People lead this robot by a handle on its wrist, pushing sideways with up to 150 N about 50 mm above the handle's foot. The foot stands on a flat, round cap top of Ø96 with a low locating spigot of Ø89.6. On top sits a light ring of about Ø101, whose underside is curved to a radius of 254 mm; it is highest, 52 mm above the foot, 15 mm from the axis toward the forearm. Two push buttons face left and right, 26 mm up: each has an M19 thread, a Ø25 collar and a nut behind, and clamps a 3 mm wall. Leads pass up the middle. It is used indoors, with gloves and oily hands, and 400 are made a year.

A hand holds best on a waist, so the outside narrows from Ø96 at the foot to Ø86 at button height, then flares to about Ø101 under the light ring. The flare also keeps an oily glove from slipping off.

I mould it in PC-ABS with a 2.5 mm wall, which thins to 1.9 mm where the hollows run out in front of the button pads. Two cores meet inside at the narrowest place, about 3.5 mm below button height; parted at button height, the lower core would be locked in by 0.3 mm all round. Only across the button pads does the parting step up to button height. Two slides form the outside with the button seats. Each button gets a flat Ø26 seat on a 3 mm pad, in an oval hollow 48 × 29 mm and 0.6 mm deep whose middle lies 8 mm toward the front, so a finger finds it without looking. The hollow alone would cut away the seat's front and back and leave a flat at most 22 mm wide at button height; the Ø25 collar would hang over with a gap of up to 0.7 mm, where oil gets in. So each seat is filled out to a full Ø26 disc in its plane, 41 mm from the axis, and the collar bears all round; the disc stands up to 0.9 mm out of the hollow at front and back, and its side has draft for the slide.

The foot is bonded to the cap. A push of 150 N at 50 mm is 7.5 N m, and the ring of glue between Ø91 and Ø96 has a section modulus of about 16,700 mm³: 0.45 MPa, which is little for a structural adhesive. The top edge follows the light ring's curve.

CAD program (FreeCAD, mm):

```python
"""Grip. Its foot is at z = 106, z points up and y toward the forearm."""

import FreeCAD as App
import Part
from FreeCAD import Vector

X = Vector(1, 0, 0)
Y = Vector(0, 1, 0)
Z = Vector(0, 0, 1)
COVER_WALL = 3


class GRIP_BUTTON:
    """Sizes of a push button."""
    d = 19


class CAP:
    """Sizes of the cap under the grip."""
    top_r, top = 48, 106


class GRIP:
    """Sizes of the grip and of what stands in and on it."""
    waist_r, waist = 43, 132
    flare_r, flare = 50.3, 149
    top_r, top = 51.2, 166
    wall, seat, seat_d = 2.5, 41, 26
    oval, oval_ahead, oval_depth = (48, 29), 8, 0.6
    crest, crest_r, light = (15, 164), 260, 6


def turned(*corners):
    """The solid that is revolved about z, from corners (r, z)."""
    points = [Vector(r, 0, z) for r, z in corners]
    return Part.Face(Part.makePolygon(points + points[:1])).revolve(Vector(), Z, 360)


def grip_horn(wall=0):
    """The waisted outside of grip and light band, or the room inside a wall."""
    low = Vector(CAP.top_r - wall, 0, CAP.top + 1)
    waist = Vector(GRIP.waist_r - wall, 0, GRIP.waist)
    flare = Vector(GRIP.flare_r - wall, 0, GRIP.flare + 4)
    spline = Part.BSplineCurve()
    spline.interpolate(Points=[low, waist, flare], InitialTangent=Vector(-0.3, 0, 1), FinalTangent=Vector(0.12, 0, 1))
    rest = Part.makePolygon([
        flare,
        Vector(GRIP.top_r - wall, 0, GRIP.top + 4),
        Vector(0, 0, GRIP.top + 4),
        Vector(0, 0, CAP.top),
        Vector(low.x, 0, CAP.top),
        low,
    ])
    outline = Part.Wire([spline.toShape()] + rest.Edges)
    return Part.Face(outline).revolve(Vector(), Z, 360)


def under_crest(lift=0):
    """All that lies under the curved top of the light band, raised by lift."""
    cylinder = Part.makeCylinder(GRIP.crest_r + lift, 200)
    cylinder.Placement = App.Placement(Vector(-100, GRIP.crest[0], GRIP.crest[1] - GRIP.crest_r), App.Rotation(Y, 90))
    return cylinder


def button_places(x=GRIP.seat):
    return [App.Placement(Vector(side * x, 0, GRIP.waist), App.Rotation(Z, Y * -side, X * side, "ZXY")) for side in (-1, 1)]


def grip_room():
    """The hollow of the grip, short of a pad for each button; a pad's face has draft both ways from button height."""
    corners = [Vector(x, -20, z) for x, z in ((-20, 0.22), (0, 0), (20, 0.22), (20, -2), (-20, -2), (-20, 0.22))]
    draft = Part.Face(Part.makePolygon(corners)).extrude(Y * 40)
    pad = Part.makeCone(GRIP.seat_d / 2 + 1.5, GRIP.seat_d / 2 + 3, 13, Vector(0, 0, -1)).cut(draft)
    return grip_horn(GRIP.wall).cut([pad.transformed(at.toMatrix()) for at in button_places(GRIP.seat - COVER_WALL)])


def button_seats():
    """Each button lies in an oval hollow for the finger, which reaches toward the front."""
    seat = turned((0, 12), (GRIP.seat_d / 2 + 0.6, 12), (GRIP.seat_d / 2, 0), (GRIP_BUTTON.d / 2 + 0.15, 0), (GRIP_BUTTON.d / 2 + 0.1, -COVER_WALL - 0.5), (0, -COVER_WALL - 0.5))
    (long, high), ahead, depth = GRIP.oval, GRIP.oval_ahead, GRIP.oval_depth

    def oval(x, grow):
        center = Vector(x, -ahead, GRIP.waist)
        ellipse = Part.Ellipse(center + Y * (long / 2 + grow), center + Z * (high / 2 + grow), center)
        return Part.Wire([ellipse.toShape()])

    hollows = [Part.makeLoft([oval(side * 20, 0), oval(side * 55, 0.6)], True, True).cut(grip_horn(depth)) for side in (-1, 1)]
    return [seat.transformed(at.toMatrix()).fuse(hollow) for at, hollow in zip(button_places(), hollows)]


def seat_rims():
    """Fill each button's seat out to a full disc where the hollow cuts into it; the side has draft."""
    hole, r = GRIP_BUTTON.d / 2 + 0.2, GRIP.seat_d / 2 + 0.1
    rim = turned((hole, 0), (r, 0), (r + 0.1, -2), (hole, -2))
    return [rim.transformed(at.toMatrix()) for at in button_places()]


def make_grip():
    grip = grip_horn().common(under_crest(-GRIP.light))
    grip = grip.cut(grip_room())
    grip = grip.cut(button_seats()).removeSplitter()
    return grip.fuse(seat_rims()).removeSplitter()


result = make_grip()
Part.show(result)
```
